A servo motor shaft carries the rotor at up to 4,000 rpm and passes on 1.2 N m at peak. Taking the mounting face as zero and forward as positive: a 9 mm hub with a 3 × 3 × 16 mm key sits from 0 to 22; a 10 mm bore seal sleeve and a 1 mm circlip from 0 to -9.5; a 10 mm bearing from -9.5 to -17.5; the rotor core, bore 12 mm, with its end plates from -30 to -76; an 8 mm bearing from -86 to -93; a spacer, bore 8.1 mm, from there to -98, on which the next piece stops; and a resolver rotor, bore 8 mm, from -98 to -114, driven by a 10 mm long tolerance ring that needs a 6.5 mm groove. The hub brings 100 N sideways at 11 and 40 N inward. We make 1,500 a year.

Everything has to slide on from one end or the other, so the diameters fall away from a 14 mm collar. The front bearing stops against its front face and the rotor core against its back. The core seat is 12.02 mm, and a straight knurl, which the program leaves out, raises it to 12.2 mm to carry the torque; behind it a neck of 11 mm gives the rear bearing its shoulder.

Bending is greatest at the front bearing: 100 N × 24.5 mm on 10 mm is 25 MPa, so plain C45 is enough. It is turned with stock left on, then ground between 60 degree centres, which puts all the seats on one axis. The rear centre is 3.4 mm wide. At the front the M3 thread cuts the cone away to 3 mm, and would leave a rim of only 0.2 mm at that width; so the front centre is 5.3 mm wide, the usual size for M3, which leaves 1.15 mm. The bearing journals are 0.005 mm oversize for a tight fit.

The tail is 7.99 mm, so the resolver is centred by the shaft itself on both sides of the ring's groove. The keyway is 1.8 mm deep, and the front centre holds an M3 thread for pulling hubs on.

CAD program (build123d, mm):

```python
"""Shaft."""

from math import radians, tan
from build123d import *

LEAD_IN = 0.5
EDGE = 0.3
M3 = (3, 0.5, 3.4)
TAP_PAST, DRILL_PAST = 1, 2  # thread and hole beyond a screw's tip
FRONT_BEARING, FRONT_BEARING_X = (10, 26, 8), -9.5  # 6000, the fixed bearing
REAR_BEARING, REAR_BEARING_X = (8, 22, 7), -86  # 608, floating
JOURNAL_OVER = 0.005
SHAFT_CLIP = (9.6, 1.1, 1)  # DIN 471 10
FRONT_SHOULDER_X = FRONT_BEARING_X - FRONT_BEARING[2]
REAR_BEARING_END_X = REAR_BEARING_X - REAR_BEARING[2]
STACK_X, SHEET_T, SHEETS = -33, 0.5, 80
STACK_L = SHEETS * SHEET_T
CORE_BORE = 12
PLATE_T = 3
SHAFT_D, SHAFT_L = 9, 22  # k6
KEY_W, KEY_L, KEY_X, KEYWAY_DEPTH = 3, 16, 11, 1.8  # DIN 6885 A
KEYWAY_W = KEY_W - 0.02  # P9
END_THREAD_L = 9  # M3 in the grinding centre
COLLAR_D, CORE_SEAT_D, NECK_D, TAIL_X = 14, CORE_BORE + 0.02, 11, -114.5
COLLAR_X = STACK_X + PLATE_T
CORE_END_X = STACK_X - STACK_L - PLATE_T - 1
RESOLVER_L = 16
RESOLVER_X = -98
RESOLVER_BORE = 8
TAIL_D = RESOLVER_BORE - 0.01  # g6: the rotor is centred on the shaft, before and behind the tolerance ring
RING_SEAT_D = 6.5
RING_SEAT_L = 10.2
RING_SEAT_X = RESOLVER_X - RESOLVER_L / 2
DOWN = (Align.CENTER, Align.CENTER, Align.MAX)


def half_section(points):
    """The section of a round piece from (radius, z) points."""
    with BuildSketch(Plane.XZ) as section:
        Polygon(*points, align=None)
    return section.sketch


def tapped_hole(thread, grip):
    """A blind tapped hole below z = 0: thread, tap drill and its point."""
    d, pitch, _ = thread
    core, tapped, drilled = (d - pitch) / 2, grip + TAP_PAST, grip + DRILL_PAST
    with BuildPart(mode=Mode.PRIVATE) as hole:
        revolve(half_section([(0, 0), (d / 2, 0), (d / 2, -tapped), (core, -tapped), (core, -drilled), (0, -drilled - core * tan(radians(31)))]))
    return hole.part


END_D, FRONT_JOURNAL_D, REAR_JOURNAL_D = (d + JOURNAL_OVER for d in (SHAFT_D, FRONT_BEARING[0], REAR_BEARING[0]))
FRONT_CENTRE_D, REAR_CENTRE_D = 5.3, 3.4  # the M3 thread cuts the front cone away to 3, so it is wider
JOURNAL_END_X = REAR_BEARING_END_X - LEAD_IN
RING_SEAT_FROM, RING_SEAT_TO = RING_SEAT_X + RING_SEAT_L / 2, RING_SEAT_X - RING_SEAT_L / 2

end, front, rear, core = END_D / 2, FRONT_JOURNAL_D / 2, REAR_JOURNAL_D / 2, CORE_SEAT_D / 2
groove, tail = FRONT_BEARING_X + SHAFT_CLIP[1], TAIL_D / 2
with BuildPart() as shaft:
    revolve(half_section([
        (0, SHAFT_L), (end - LEAD_IN, SHAFT_L), (end, SHAFT_L - LEAD_IN), (end, 0), (front - EDGE / 2, 0), (front, -LEAD_IN),
        (front, groove), (SHAFT_CLIP[0] / 2, groove), (SHAFT_CLIP[0] / 2, FRONT_BEARING_X), (front, FRONT_BEARING_X),
        (front, FRONT_SHOULDER_X), (COLLAR_D / 2, FRONT_SHOULDER_X), (COLLAR_D / 2, COLLAR_X), (core, COLLAR_X),
        (core, CORE_END_X), (NECK_D / 2, CORE_END_X - 2), (NECK_D / 2, REAR_BEARING_X), (rear, REAR_BEARING_X),
        (rear, JOURNAL_END_X), (tail, JOURNAL_END_X), (tail, RING_SEAT_FROM), (RING_SEAT_D / 2, RING_SEAT_FROM), (RING_SEAT_D / 2, RING_SEAT_TO),
        (tail, RING_SEAT_TO), (tail, TAIL_X + LEAD_IN), (tail - LEAD_IN, TAIL_X), (0, TAIL_X)]))
    with BuildSketch(Plane.YZ.offset(SHAFT_D / 2 - KEYWAY_DEPTH)):
        with Locations((0, KEY_X)):
            SlotOverall(KEY_L, KEYWAY_W, rotation=90)
    extrude(amount=KEY_W, mode=Mode.SUBTRACT)
    with Locations((0, 0, SHAFT_L)):
        add(tapped_hole(M3, END_THREAD_L - TAP_PAST), mode=Mode.SUBTRACT)
    for centre_d, place in ((FRONT_CENTRE_D, Pos(0, 0, SHAFT_L)), (REAR_CENTRE_D, Pos(0, 0, TAIL_X) * Rot(180, 0, 0))):  # 60 degree centres for grinding
        with Locations(place):
            Cone(0, centre_d / 2, centre_d / 2 / tan(radians(30)), align=DOWN, mode=Mode.SUBTRACT)

result = shaft.part
```
